This housing joins a motor's front end to a cable connector that turns. Its body is 60 mm long; stations run rearward from its front shoulder.

- Rear: a 36 mm spigot, 10 mm long, on a 42 mm motor; two M3 countersunk screws, 55.7 mm back, at 48 and 132°.
- A 22 mm wiring sleeve enters 6 mm from the rear, 30.6 mm above the axis.
- Front: a swivel head with a 31 mm bore, 13 mm deep, turns on this part, sealed by a 1 mm O-ring. A 2.5 mm pin, 1.75 mm ahead of the shoulder, is its reserve stop. It stands out of the neck, so the head's bore is widened to 39.4 mm over the 3.5 mm next to the shoulder.
- Inside the front, a 26 mm clamp sleeve is kept by a 29.3 mm ring at 7 mm. It presses sideways with 1.7 kN to lock the swivel.
- Inside: 400 V and signal plugs with their leads.
- The part belongs to the earth path. 400 a year.

The shape is two tubes side by side with a common hollow, which would be slow to mill from solid. I have it investment-cast in A356, with 1 mm of stock where it is machined. The whole hollow widens toward the rear, so its core draws out in one direction.

Outside, hollow flanks join the motor's 42 mm round to a hump over the wiring sleeve. The chamber is 34 mm across as cast, which leaves 4 mm of wall and room for the plugs.

The neck is milled to 30.94 mm and bored to 26 mm. Its thinnest place is under the O-ring's groove, 1.7 mm. The clamp's 1.7 kN squeezes the neck between clamp sleeve and head, so the wall is pressed and hardly bent. A step from 26 to 32 mm at 7 mm gives the retaining ring its shoulder.

Paint covers the outside, but the fits are masked: bare metal carries the earth.

The part in build123d (millimetres):

```python
"""Sleeve socket."""

from functools import cache
from math import cos, radians, sin, sqrt
from build123d import *

RUN = 0.06  # clearance of a running fit, off the shaft
TIGHT = 0.02
LEAD = 0.5  # lead-in of seats and spigots
CLEAR = {2.5: 2.9, 3: 3.4, 4: 4.5, 6: 6.4}  # clearance holes
SINK_D = 6.8  # countersink for ISO 10642 M3
GLAND_W = 1.5
GLAND_DEPTH = 0.8
MOTOR_D = 42
Y_RESOLVER_HOUSING = 106
Y_SOCKET = 46
SOCKET_HOUSING_L = Y_RESOLVER_HOUSING - Y_SOCKET
SOCKET_SEAT_D = 36
SOCKET_SEAT_L = 10
SIDE_SCREW_AT, SIDE_SCREW_ANGLES, SIDE_SCREW_R = 4.3, (48, 132), 21.3
WIRE_SLEEVE_D = 22
WIRE_SLEEVE_WALL = 1.5
WIRE_SLEEVE_AT = 30.6
WIRE_SLEEVE_IN = 6
HUMP_R, HUMP_FLANK_R, HUMP_BROW, HUMP_SLOPE = 12.6, 50, 33.2, 17.5
SWIVEL_NECK_D = 31
SWIVEL_NECK_L = 12
THRUST_D = 26
STOP_PIN_D = 2.5
NECK_GLAND_AT = 4.4
STOP_ROOM_L = 3.5
LOCK_RING_AT = 7
CAST_STOCK = 1
BROW_R = 1


def ring_section(*points):
    """A face through points (r, z), to be revolved about z."""
    return Face(Wire.make_polygon([(r, 0, z) for r, z in points]))


def plane_at(z, way=1):
    """A plane across the piece's axis; holes go into the piece against its normal."""
    return Plane(origin=(0, 0, z), x_dir=(1, 0, 0), z_dir=(0, 0, way))


def holes(points, d, start, end):
    """Round holes along z."""
    with Locations(*[(x, y, (start + end) / 2) for x, y in points]):
        Cylinder(d / 2, abs(end - start), mode=Mode.SUBTRACT)


def radial(angle, r, z):
    """A plane that looks outward at that angle round the axis, r from it."""
    out = Vector(cos(radians(angle)), sin(radians(angle)))
    return Plane(origin=out * r + Vector(0, 0, z), x_dir=(0, 0, 1), z_dir=out)


def countersunk(rim):
    """Seat of a countersunk head, going down from z = 0, with a rim of that height above it."""
    head = SINK_D / 2
    return Solid.revolve(ring_section((0, rim), (head, rim), (head, 0), (0, -head)), 360, Axis.Z)


CAP_PLAY = 0.2


@cache
def teardrop():
    """The motor's round and the hump's, joined by hollow flanks."""
    low, high = HUMP_FLANK_R + MOTOR_D / 2, HUMP_FLANK_R + HUMP_R
    y = (low**2 - high**2 + WIRE_SLEEVE_AT**2) / (2 * WIRE_SLEEVE_AT)
    centre, hump = Vector(sqrt(low**2 - y**2), y), Vector(0, WIRE_SLEEVE_AT)
    foot, shoulder = centre * (MOTOR_D / 2 / low), hump + (centre - hump) * (HUMP_R / high)
    with BuildSketch(mode=Mode.PRIVATE) as section:
        with BuildLine():
            ThreePointArc(foot, (0, -MOTOR_D / 2), (-foot.X, foot.Y))
            ThreePointArc(shoulder, (0, WIRE_SLEEVE_AT + HUMP_R), (-shoulder.X, shoulder.Y))
            RadiusArc(foot, shoulder, HUMP_FLANK_R)
            RadiusArc((-shoulder.X, shoulder.Y), (-foot.X, foot.Y), HUMP_FLANK_R)
        make_face()
    return section.sketch


SOCKET_ROOM_D, LOCK_RING_ROOM = SOCKET_SEAT_D - 2 * CAST_STOCK, 32


def spigot_waste(d, face, end, reach):
    """What is cut from a casting, out to reach, to leave a spigot that stands on face and stops at end."""
    way = 1 if end > face else -1
    return Solid.revolve(ring_section((0, end), (d / 2 - LEAD, end), (d / 2, end - way * LEAD), (d / 2, face), (reach, face), (reach, end + 2 * way), (0, end + 2 * way)), 360, Axis.Z)


def gland(inner, outer, start):
    """What is cut away for an O-ring, between two diameters."""
    return Solid.revolve(ring_section((inner / 2, start), (outer / 2, start), (outer / 2, start + GLAND_W), (inner / 2, start + GLAND_W)), 360, Axis.Z)


def socket_skin():
    """The sleeve socket as cast, with stock on its neck and its end faces."""
    with BuildPart(mode=Mode.PRIVATE) as skin:
        extrude(Pos(0, 0, -CAST_STOCK) * teardrop(), SOCKET_HOUSING_L + 2 * CAST_STOCK, dir=(0, 0, 1))
        split(bisect_by=Plane(origin=(0, HUMP_BROW, 0), z_dir=(0, cos(radians(HUMP_SLOPE)), -sin(radians(HUMP_SLOPE)))), keep=Keep.BOTTOM)
        fillet(skin.edges().filter_by(GeomType.ELLIPSE), BROW_R)
        with BuildSketch():
            Circle(SWIVEL_NECK_D / 2 + CAST_STOCK)
        extrude(amount=-SWIVEL_NECK_L - CAST_STOCK)
    return skin.part


def socket_core():
    """Its hollow, which draws out rearward: the neck's bore, the room for the leads, and the way up into the hump."""
    end = SOCKET_HOUSING_L + CAST_STOCK
    with BuildPart(mode=Mode.PRIVATE) as core:
        with BuildSketch(plane_at(end)):
            Circle(THRUST_D / 2 - CAST_STOCK)
        extrude(amount=-end - SWIVEL_NECK_L - CAST_STOCK)
        with BuildSketch(plane_at(end)) as room:
            Circle(SOCKET_ROOM_D / 2)
            with Locations((0, HUMP_BROW / 2 - 1.5)):
                SlotOverall(HUMP_BROW - 3, 16, rotation=90)
            fillet([v for v in room.vertices() if 10 < v.Y < 17], 2)
        extrude(amount=LOCK_RING_AT + CAST_STOCK - end)
        fillet(core.faces().filter_by(Plane.XY).sort_by(Axis.Z)[1].outer_wire().edges(), CAST_STOCK)
        with BuildSketch(plane_at(end)):
            with Locations((0, WIRE_SLEEVE_AT)):
                Circle(WIRE_SLEEVE_D / 2 - WIRE_SLEEVE_WALL)
        extrude(amount=SOCKET_HOUSING_L / 2 - end)
    return core.part


with BuildPart() as socket:
    add(socket_skin())
    add(socket_core(), mode=Mode.SUBTRACT)
    split(bisect_by=plane_at(SOCKET_HOUSING_L), keep=Keep.BOTTOM)
    add(spigot_waste(SWIVEL_NECK_D - RUN, 0, -SWIVEL_NECK_L, MOTOR_D), mode=Mode.SUBTRACT)
    add(gland(SWIVEL_NECK_D - 2 * GLAND_DEPTH, SWIVEL_NECK_D, -NECK_GLAND_AT - GLAND_W), mode=Mode.SUBTRACT)
    holes([(0, 0)], THRUST_D, -SWIVEL_NECK_L, LOCK_RING_AT)
    holes([(0, 0)], LOCK_RING_ROOM, LOCK_RING_AT, LOCK_RING_AT + 2)
    holes([(0, 0)], SOCKET_SEAT_D, SOCKET_HOUSING_L - SOCKET_SEAT_L - 1, SOCKET_HOUSING_L)
    holes([(0, WIRE_SLEEVE_AT)], WIRE_SLEEVE_D + 2 * CAP_PLAY, SOCKET_HOUSING_L - WIRE_SLEEVE_IN, SOCKET_HOUSING_L)
    for angle in SIDE_SCREW_ANGLES:
        with Locations(radial(angle, SIDE_SCREW_R, SOCKET_HOUSING_L - SIDE_SCREW_AT)):
            Cylinder(CLEAR[3] / 2, 10, mode=Mode.SUBTRACT)
            add(countersunk(8), mode=Mode.SUBTRACT)
    with Locations(radial(90, THRUST_D / 2, -STOP_ROOM_L / 2)):
        Cylinder((STOP_PIN_D - TIGHT) / 2, 8, mode=Mode.SUBTRACT)

result = socket.part
```
